- Bearing at each pole of nine nested rings; one design for all 18 places, so 3,600 a year.
- Datum: the end that faces the nest's centre.
- Runs dry on a fixed 5 mm rod. Rings follow each other every 13 mm along it, with a plastic washer 0.8 mm thick, 5.3 mm inside and 8 mm outside, between lower neighbours.
- Two flat half bands of 2.66 mm mild steel meet it from opposite sides. Their 9 mm width is centred 5.7 mm from the datum. They are joined for good, with heat.
- That heat may pull the bearing 2 degrees out of line. It must still turn freely, with no machining afterwards.
- Axial load: up to 12 N through the lowest one.

At 3,600 a year this has to be a simple bar-turned piece, and S235 welds to the bands.

- **Length:** 12.2 mm, which with a 0.8 mm washer makes the 13 mm pitch.
- **Belt:** 9.5 mm across, from about 3.5 to 8.3 mm. This is the bar's own size. The bands are welded along it, so the weld stays at least 3 mm from both end faces, which run on washers at the lower pole.
- **Bore:** only the last 3 mm, in the nose, runs on the rod, at 5.2 mm. The rest, under the weld, is opened to 5.8 mm. The boss can then lean (0.1 + 0.4) / 12.2, or 2.3 degrees, before it touches at both ends. A plain 5.2 mm bore would allow 0.9 degrees.
- **Ends:** 8 mm at the heel, tapering from the belt to 7.5 mm at the nose. A 0.3 mm lead-in helps the rod through.

The part in OpenSCAD (millimetres):

```openscad
// Boss.

$fn = 96;

RING_PITCH = 13;
BOSS_D = 8;
BOSS_EDGE_R = 0.5;
BELT_D = 9.5;
BELT_FROM = 3;
BELT_TO = 8.5;
BELT_RAMP = 1;
BELT_R = 1.5;
NOSE_D = 7.5;
// a boss runs dry on the rod, on a short land in its nose
BORE = 5.2;
LAND_L = 3;
LEAD_IN = 0.3;
RELIEF_D = 5.8;  // under the weld the bore is relieved, so that a boss may pull 2 degrees without binding
BOSS_GAP = 0.8;
COVE_R = 0.6;
BOSS_L = RING_PITCH - BOSS_GAP;
EPS = 0.01;

function unit(v) = v / norm(v);

// Points of the arc of radius r that rounds corner b between its neighbours a and c.
function fillet(a, b, c, r) =
    let (
        u = unit(a - b),
        v = unit(c - b),
        half = acos(u * v) / 2,
        centre = b + unit(u + v) * r / sin(half),
        start = b + u * r / tan(half) - centre,
        from = atan2(start[1], start[0]),
        turn = (180 - 2 * half) * sign(v[0] * u[1] - v[1] * u[0]),
        steps = ceil($fn * abs(turn) / 360)
    )
    [for (i = [0 : steps])
        let (angle = from + turn * i / steps)
        centre + r * [cos(angle), sin(angle)]];

// Section of a turned piece, from [radius, height, corner radius] rows.
module half_section(corners) {
    n = len(corners);
    points = [for (c = corners) [c[0], c[1]]];
    polygon([
        for (i = [0 : n - 1])
            let (r = corners[i][2])
            each r > 0
                ? fillet(points[(i + n - 1) % n], points[i], points[(i + 1) % n], r)
                : [points[i]]
    ]);
}

// From its heel, which faces the nest's centre, over the belt to its nose.
module boss_section() {
    half_section([
        [0, 0, 0],
        [BOSS_D / 2, 0, BOSS_EDGE_R],
        [BOSS_D / 2, BELT_FROM - BELT_RAMP, COVE_R],
        [BELT_D / 2, BELT_FROM, BELT_R],
        [BELT_D / 2, BELT_TO, BELT_R],
        [NOSE_D / 2, BOSS_L, BOSS_EDGE_R],
        [0, BOSS_L, 0]
    ]);
}

module boss() {
    difference() {
        rotate_extrude() boss_section();

        // bore
        translate([0, 0, -EPS])
            cylinder(d = BORE, h = BOSS_L + 2 * EPS);

        // lead-in at the nose
        translate([0, 0, BOSS_L - LEAD_IN])
            cylinder(r1 = BORE / 2, r2 = BORE / 2 + LEAD_IN + EPS, h = LEAD_IN + EPS);

        // relief from the heel up to the land
        translate([0, 0, -EPS])
            cylinder(d = RELIEF_D, h = BOSS_L - LAND_L + EPS);
    }
}

boss();
```
